- Carries the lens that gathers a laser diode's light into a beam, and is screwed in or out once to focus it.
- The lens is 6.35 mm across and 3 mm thick, and is bonded in. The beam leaving it must be 5.5 mm wide.
- Datum: mouth of the holder, which has an M9 × 0.5 thread 8 mm deep. The barrel must move 0.5 mm each way and never stand out of the mouth, because another lens starts 0.5 mm beyond it.
- A spring, 8.2 mm outside and 7.2 mm inside, pushes on its rear end.
- Focusing is done from the front with the laser lit, so the key must leave the middle free. Cement then fixes the setting.
- 2,000 needed yearly.

With 8 mm of thread and 1 mm of total travel, a 6 mm long barrel stays fully engaged. It starts 0.5 mm below the mouth and is flush at its forward limit.

I turn it from brass C360, which takes the fine thread cleanly and runs smoothly in the holder. The lens drops in from the front into a 6.4 mm bore, leaving 0.05 mm for the bond, and rests on a ledge 2 mm from the rear. The opening behind the ledge is 5.5 mm, so the ledge also sets the beam's width. The rear face round this opening is flat and wide enough for the spring.

A notch 1.5 mm wide and 1 mm deep crosses the front rim for a forked key. The lens ends 1 mm below the rim, level with the notch's floor, so the key turns the barrel with the beam passing between its prongs.

CAD program (FreeCAD, mm):

```python
"""Lens barrel. Z runs forward from its rear end, which starts 6.5 mm inside the holder's mouth."""

import FreeCAD as App
import Part
from FreeCAD import Vector

BARREL_D = 9
BARREL_L = 6
LENS_D = 6.35
LENS_Z = 2
APERTURE = 5.5
NOTCH = (1.5, 1)
BOND = 0.05
EDGE = 0.3

barrel = Part.makeCylinder(BARREL_D / 2, BARREL_L)
front_edges = [e for e in barrel.Edges if e.BoundBox.ZMin > BARREL_L - EDGE]
barrel = barrel.makeChamfer(EDGE, front_edges)

aperture = Part.makeCylinder(APERTURE / 2, BARREL_L + 2, Vector(0, 0, -1))
lens_seat = Part.makeCylinder((LENS_D + BOND) / 2, BARREL_L - LENS_Z, Vector(0, 0, LENS_Z))
barrel = barrel.cut(aperture).cut(lens_seat)

notch = Part.makeBox(
    BARREL_D + 1,
    NOTCH[0],
    NOTCH[1],
    Vector(-(BARREL_D + 1) / 2, -NOTCH[0] / 2, BARREL_L - NOTCH[1]),
)

result = barrel.cut(notch).removeSplitter()
Part.show(result)
```
